This is the outer left skin of the lower module of a rack-mounted tape library. It ties the module's floor and roof together and keeps the module square.

Origin: module's underside, front wall's face, centre line.

- Floor and roof have upright flanges, outer faces at x = -219.8. Their 3.3 mm holes lie at y = 55, 380 and 705, at z = 12.5 and 386.3.
- The rack's opening ends at x = -225; the module slides in, and nothing may catch.
- A cover lies under z = 0, and the next module starts at z = 398.8.
- The front mouldings begin at y = -3.6; the rear wall's face is at y = 760.
- Load: the module above weighs up to 40 kg; this side takes half, 200 N, from the roof's flange.
- Visible, handled, in a dry server room.
- Yearly number: 2,000.

Nothing here needs a fold, because the floor and roof bring their own flanges. A flat sheet of steel DC01 does the job: 761.5 x 398.8 mm and 1.21 mm thick, punched on a turret and powder coated black.

It runs from 1.5 mm before the front wall to the rear wall's face, which leaves 2.1 mm to the front mouldings.

Six 3.3 mm holes match the flanges. They are countersunk outside at 120 degrees for 6 mm heads, so the rivets end flush and the module slides into the rack. The countersink is 0.78 mm deep and leaves a land of 0.43 mm. The three upper rivets share 200 N: 67 / (3.2 x 0.43) = 49 MPa in bearing, well within mild steel.

The holes are masked during coating. The rivets then seat on metal and bond the panel to the cabinet.

The model, in CadQuery:

```python
"""Left side 9U, laid flat: x runs rearward from the front wall's face, y up from the module's underside,
and z inward from the panel's outer face, which stands 221 left of the centre line."""

import cadquery as cq

DEPTH = 760
SEAM = 400
T = 1.21
H = SEAM - T
NOSE = 1.5  # sides, decks and covers stand out before the front frame
RIVET_Y, RIVET_Z, RIVET_HOLE = (55, 380, 705), 12.5, 3.3

rivet_spots = [(z, y) for y in RIVET_Y for z in (RIVET_Z, H - RIVET_Z)]

panel = (
    cq.Workplane("XY")
    .moveTo(-NOSE, 0)
    .rect(DEPTH + NOSE, H, centered=False)
    .extrude(T)
)

# the "YX" plane faces down, so the heads sink into the underside
result = (
    panel.copyWorkplane(cq.Workplane("YX"))
    .pushPoints(rivet_spots)
    .cskHole(RIVET_HOLE, 6, 120)
)
```
